- This pin joins a cylinder's rod eye to a grapple tine and must also bring grease to the joint, as the eye has no nipple.
- Datum: the middle of the eye.
- The eye is 50 mm wide. Two hardened bushes of 45 mm bore fill it but for a 10 mm gap in the middle, which feeds their grease grooves.
- The tine's two ears, bore 45 mm, hold the pin from 27 to 53 mm on each side. The pin stays still in them.
- An M12 set screw comes through one ear, square to the pin, 40 mm from the middle.
- Grease gun: M6 nipple, from the end on the set screw's side. Scrap slides past both ends, so little may stand out.
- Load: 191 kN, reversing to 93 kN.
- Needed: 750 a year.

A plain pin, 44.75 mm across and 110 mm long, goes in from either side and stands only 2 mm out of each ear. Half the load acts 25 mm from bush to ear, middle to middle: 2.4 kNm, or 271 MPa. So it is turned in 42CrMo4, then induction hardened and ground.

The set screw stands in a seat 12.5 mm wide and 8 mm deep, 40 mm from the middle. One screw thus stops both sliding and turning, and the seat lies inside the ear, where bending is already falling off.

Grease enters at the end. The nipple sits in a recess 18 mm wide and 9 mm deep, so most of it is below the face. A 5 mm hole runs along the axis to just past the middle, and a 4 mm cross hole opens into the gap between the bushes. Drilled on the axis, the long hole costs almost no bending strength.

The part in OpenSCAD (millimetres):

```openscad
// Rod pin. Takes grease from its end to the gap between the eye's bushes.

$fn = 96;

PLAY = 0.25;  // pins in their bushes and lugs
EYE_BUSH = [45, 55, 20];
NIPPLE_RECESS = [18, 9];
LOCK_SEAT = [12.5, 8];
EAR_HALF = 53;
LOCK_Z = 40;

CYLINDER_PIN_D = EYE_BUSH[0] - PLAY;
ROD_PIN_END = EAR_HALF + 2;
eps = 0.01;

// Half a section of (radius, z), to be revolved.
function pin_section(d, z0, z1, edge = 2) = [
    [0, z0], [d / 2 - edge, z0], [d / 2, z0 + edge],
    [d / 2, z1 - edge], [d / 2 - edge, z1], [0, z1]
];

// Steps of a recessed M6 nipple's hole.
function grease_way(depth) = [NIPPLE_RECESS, [6, NIPPLE_RECESS[1] + 7], [5, depth]];

// What a stepped hole takes away, from the origin up: steps are [diameter, depth].
module drilling(steps) {
    for (step = steps)
        translate([0, 0, -eps])
            cylinder(d = step[0], h = step[1] + eps);
}

difference() {
    rotate_extrude()
        polygon(pin_section(CYLINDER_PIN_D, -ROD_PIN_END, ROD_PIN_END));

    translate([CYLINDER_PIN_D / 2, 0, LOCK_Z])
        rotate([0, -90, 0])
            drilling([LOCK_SEAT]);

    translate([0, 0, ROD_PIN_END])
        rotate([180, 0, 0])
            drilling(grease_way(ROD_PIN_END + 3));

    translate([CYLINDER_PIN_D / 2, 0, 0])
        rotate([0, -90, 0])
            drilling([[4, CYLINDER_PIN_D / 2]]);
}
```
